Eight cam followers drive the dial of an index table. Design the rotor that holds them. Datum: its underside, on the dial axis, z up, mm.

- Followers: roller middles on radius 43 at z −4.2, every 45° from 22.5°, lower ends splayed outward 12°. Studs Ø8 × 14, their collars bearing 5.5 above the roller's middle. They must be replaceable. Place each within 0.016.
- Output flange above, at z 21: pilot Ø65.99 h5, 4 long; six M6 threads on radius 42 at 0°, 45°, 135°, 180°, 225° and 315°; Ø6 dowels on it at 90° and 270°, entering 14 from above, their holes reamed through flange and rotor together.
- Main bearing: inner race, bore 100, rests on your top face. The seal carrier leaves Ø114 round it.
- Lip seal for Ø105, lip at z 13.
- An oil bath and the cam lie below; nothing may drop in.

One stud takes 1.13 kN sideways. Yearly need: 200.

Follower places decide the indexing accuracy, so the part is built round its bore. The bore is ground to 66 H5 for the flange's pilot, and all eight stud seats are reamed from it in one five-axis set-up.

Each stud gets a 15 mm deep hole, a Ø15 spot face for its collar and a Ø4 hole behind it, through which it can be driven out. An M4 cross thread from the rim takes a locking screw. These threads end in a Ø103 skirt, 9 mm high, so they stay below the seal's lip on the Ø105 land.

At the top a Ø110 collar puts 5 mm under the inner race and clears the carrier by 2 mm. The M6 heads are sunk 7 mm from below, away from the cam. The dowel holes end on a step with a Ø3 hole: the dowels can't drop into the oil, yet a punch drives them out. Thread locker holds the M6 screws and the M4 locking screws.

Heat-treated 42CrMo4 holds the pressed studs and takes a ground seal land. It is turned from hollow bar.

The part in CadQuery (millimetres):

```python
"""Turret. Holds the followers' studs; its rim is the seal's land, and the skirt keeps the grub screws' holes off the lip"""

import math
import cadquery as cq

EDGE, FINE_EDGE = 0.5, 0.3  # chamfers
SEAL_LEAD = 2
UNDERCUT, UNDERCUT_W = 0.25, 1.5  # the wheel's relief at a ground seat's shoulder
STATIONS = 8
STEP = 360 / STATIONS
FOLLOWER_R = 43
EIGHTHS = [STEP * (k + 0.5) for k in range(STATIONS)]  # followers and their grub screws
ROLLER_H = 10
ROLLER_Z, SPLAY = 65.8, 12  # a roller's middle, on the follower circle; degrees by which its lower end leans outward. ROLLER_Z, CROSS_Z and TURRET_Z count from the housing's sole, 70 below this part's underside
STUD_D, STUD_L, STUD_COLLAR = 8, 14, 0.5
FLANGE_D = 110
CROSS_Z = 91
TURRET_D, TURRET_BORE, TURRET_Z = 105, 66, 70
TURRET_COLLAR = 2.5
SKIRT_D, SKIRT_H = 103, 9
TURRET_SCREW_R, TURRET_SCREWS = 42, (0, 45, 135, 180, 225, 315)
TURRET_SEAT = 7
TURRET_PINS = (90, 270)
TURRET_PIN_D = 6
TURRET_PIN_SINK, PUNCH_D = 14, 3  # a step keeps the dowels from dropping onto the cam; a punch drives them out
FOLLOWER_SEAT_D, STUD_PUNCH_D = 15, 4  # the spot face under a stud's collar, and the hole by which it is driven out
STUD_HOLE_DEPTH = STUD_L + 1
GRUB_D = 4
GRUB_DEPTH = 11
GRUB_Z = 6.5
CLEAR = {2: 2.2, 3: 3.4, 4: 4.5, 5: 5.5, 6: 6.6, 8: 9}
COUNTERBORE = {4: 8, 5: 10, 6: 11}


def polar(r, angle, z=0):
    return (r * math.cos(math.radians(angle)), r * math.sin(math.radians(angle)), z)


def radial(r, angle, z):
    """A plane at radius r that faces away from the z axis."""
    return cq.Plane(origin=polar(r, angle, z), xDir=(0, 0, 1), normal=polar(1, angle))


def revolved(*points):
    """The solid whose half section has these (radius, z) points."""
    return cq.Workplane("XZ").polyline(points).close().revolve(360, (0, 0, 0), (0, 1, 0))


def drilled(d, depth):
    """A blind hole down from z = 0, with the drill's point."""
    return revolved((0, 0), (d / 2, 0), (d / 2, -depth), (0, -depth - 0.3 * d))


def undercut(r, z, way):
    """Corners of the relief of a ground seat of radius r, from its shoulder at z; the seat runs on that way."""
    floor, end = r - UNDERCUT, z + way * UNDERCUT_W
    return [(floor, z), (floor, end), (r, end)]


def follower_seat(angle=0):
    """The plane on which a stud's collar bears, over the turret's lower face; its z runs up the stud, and its x outward."""
    return cq.Plane(
        cq.Location((0, 0, 0), (0, 0, 1), angle)
        * cq.Location((FOLLOWER_R, 0, ROLLER_Z - TURRET_Z), (0, 1, 0), -SPLAY)
        * cq.Location((0, 0, ROLLER_H / 2 + STUD_COLLAR))
    )


rim, skirt, bore, collar, top = TURRET_D / 2, SKIRT_D / 2, TURRET_BORE / 2, FLANGE_D / 2, CROSS_Z - TURRET_Z

turret = revolved(
    (bore, EDGE), (bore + EDGE, 0), (skirt - EDGE, 0), (skirt, EDGE), (skirt, SKIRT_H), (rim, SKIRT_H + SEAL_LEAD),
    *reversed(undercut(rim, top - TURRET_COLLAR, -1)), (collar, top - TURRET_COLLAR),
    (collar, top - FINE_EDGE), (collar - FINE_EDGE, top), (bore + EDGE, top), (bore, top - EDGE),
)

for a in EIGHTHS:
    seat = follower_seat(a)
    turret = (
        turret
        .cut(cq.Workplane(seat).circle(FOLLOWER_SEAT_D / 2).extrude(-ROLLER_H))
        .cut(cq.Workplane(seat).circle(STUD_PUNCH_D / 2).extrude(top + 1))
        .cut(cq.Workplane(seat).circle(STUD_D / 2).extrude(STUD_HOLE_DEPTH))
    )

turret = (
    turret
    .copyWorkplane(cq.Workplane(cq.Plane(origin=(0, 0, 0), xDir=(1, 0, 0), normal=(0, 0, -1))))
    .pushPoints([polar(TURRET_SCREW_R, a) for a in TURRET_SCREWS])
    .cboreHole(CLEAR[6], COUNTERBORE[6], TURRET_SEAT)
)

for a in TURRET_PINS:
    turret = turret.cut(drilled(TURRET_PIN_D, TURRET_PIN_SINK + 1).translate(polar(TURRET_SCREW_R, a, top)))
turret = (
    turret
    .copyWorkplane(cq.Workplane("XY", origin=(0, 0, top)))
    .pushPoints([polar(TURRET_SCREW_R, a) for a in TURRET_PINS])
    .hole(PUNCH_D)
)

for a in EIGHTHS:
    grub = cq.Workplane(radial(skirt - GRUB_DEPTH, a, GRUB_Z)).circle(GRUB_D / 2).extrude(GRUB_DEPTH + 1)
    turret = turret.cut(grub)  # tapped

result = turret
```
